The floor of a small ride-on cleaning machine needs stiffening from side to side, at two places. We need 800 of these a year, all alike.

Datum: the underside of the floor plate and the machine's centreline.

- Span between two upright side plates whose inner faces are 544 mm apart, and lie against the underside of the floor.
- Carry 550 N downward at 170 mm on each side of the centreline, from the battery pack.
- Let two cable bundles pass from front to rear, 250 mm left and right of the centreline and 20 mm below the floor. Their bushes fit 30 mm holes and a passage 40 mm long.
- Let one thin lead pass on the centreline at the same height. Its bush fits a 12 mm hole, also 40 mm long.
- Withstand splashes of water and detergent.

The bushes want a 40 mm passage, so the member is 40 mm from front to rear, and a square box section gives that from stock. I saw 40 x 40 x 2 mm S235 tube to 544 mm, drill it and weld it in; the powder coat goes on with the chassis.

Each 550 N load stands 102 mm from the side plate, so the middle sees 56 N m. With a section modulus of 3.5 cm³ that is only 16 MPa.

The tight spots are the 30 mm holes, which leave 5 mm above and below. There the shear bends those strips to roughly 150 MPa if the tube carries it without the floor plate's help. That is why I don't go to a thinner wall. Drilling both walls in line lets one bush pass straight through.

Water gets in through the side holes, and without a drain it would stand up to 3 mm deep inside, where the powder coat hardly reaches. So the lower wall has two 8 mm drain holes, 200 mm left and right of the centreline, and I weld the tube in with these downward. It bends there with 40 N m, which puts less than 40 MPa on the edges of the drain holes. After coating, the inside gets a spray of cavity wax through the 30 mm holes; it dries before the bushes go in, and must leave the drain holes open.

The part in FreeCAD (millimetres):

```python
"""Cross member.

The origin is the tube's centre, on the machine's centreline and 20 mm below the underside of the floor plate; x runs along the tube and z up.
"""

import FreeCAD as App
import Part
from FreeCAD import Vector

GROMMET_HOLE = 12
HALF_WIDTH = 275
BAND_T = 3
INNER_HALF = HALF_WIDTH - BAND_T
CROSS_TUBE = 40
BOX_WALL = 2
HARNESS_X = 250
HARNESS_HOLE = 30
DRAIN_X = 200
DRAIN_HOLE = 8


def bar(size, radius):
    """A square bar along x, centred on the origin, with its long edges rounded."""
    box = Part.makeBox(2 * INNER_HALF, size, size, Vector(-INNER_HALF, -size / 2, -size / 2))
    return box.makeFillet(radius, [e for e in box.Edges if e.BoundBox.XLength > INNER_HALF])


def box_section(size):
    return bar(size, 2 * BOX_WALL).cut(bar(size - 2 * BOX_WALL, BOX_WALL))


tube = box_section(CROSS_TUBE)

holes = []
for x, diameter in ((-HARNESS_X, HARNESS_HOLE), (0, GROMMET_HOLE), (HARNESS_X, HARNESS_HOLE)):
    holes.append(Part.makeCylinder(diameter / 2, 2 * CROSS_TUBE, Vector(x, -CROSS_TUBE, 0), Vector(0, 1, 0)))
for x in (-DRAIN_X, DRAIN_X):  # drains through the lower wall only
    holes.append(Part.makeCylinder(DRAIN_HOLE / 2, CROSS_TUBE, Vector(x, 0, -CROSS_TUBE)))

result = tube.cut(holes)
Part.show(result)
```
